Two 8 mm metal rods draw a live RF electrode upward, and each passes an earthed steel plate through a 16.5 mm hole. Design the piece that centres and insulates a rod there and takes its pull; one design serves both places, 20 a year. Take the plate's upper face as z = 0. A stack of disc springs stands on the piece, on a washer 16 mm outside and 8.4 mm inside, and presses down with up to 3.8 kN. The plates are 12 and 14 mm thick. In one place a ceramic sleeve round the rod ends at z = −8.6 and must not be loaded. In the other the piece is let down through a 23 mm hole. It sits in air, beside seals that reach about 85 °C, at 13.56 MHz and 300 W.

PEEK insulates at radio frequency and stays strong at 85 °C, where softer plastics would creep; a ceramic collar this thin could crack under the springs.

The washer is smaller than the hole, so the load must cross from one to the other in shear. A collar 5 mm thick gives 3,800 / (π × 16.2 × 5) = 15 MPa. It is 22 mm across, which passes the 23 mm hole and bears on the plate with 3,800 / 166 = 23 MPa. From the washer over the collar to the plate there are 3 + 5 = 8 mm of surface.

A 16.2 mm spigot centres it in the hole. It is 8 mm long, so it stops 0.6 mm short of the ceramic sleeve. The bore is 8.2 mm. Every face is round, so it is turned from rod and parted off. Long-term creep of the collar remains to be tested.

The part in FreeCAD (millimetres):

```python
"""Stem bush."""

import FreeCAD as App
import Part
from FreeCAD import Vector

DECK_Z = 336
CHAMBER_H = 380
ISO_T = 12
WEB = 3.9
CHAMBER_Z = DECK_Z + WEB
LID_Z = CHAMBER_Z + CHAMBER_H + WEB
SOURCE_Z = LID_Z + ISO_T + WEB


def turn(profile):
    """Revolves (radius, z) points about z."""
    points = [Vector(r, 0, z) for r, z in profile]
    section = Part.Face(Part.makePolygon(points + points[:1]))
    return section.revolve(Vector(0, 0, 0), Vector(0, 0, 1), 360)


SOURCE_TOP = SOURCE_Z + ISO_T
BUSH_TOP = SOURCE_TOP + 5
BUSH_SPIGOT = 8
profile = [(4.1, -BUSH_SPIGOT), (8.1, -BUSH_SPIGOT), (8.1, 0), (11, 0), (11, BUSH_TOP - SOURCE_TOP), (4.1, BUSH_TOP - SOURCE_TOP)]

result = turn(profile)
Part.show(result)
```
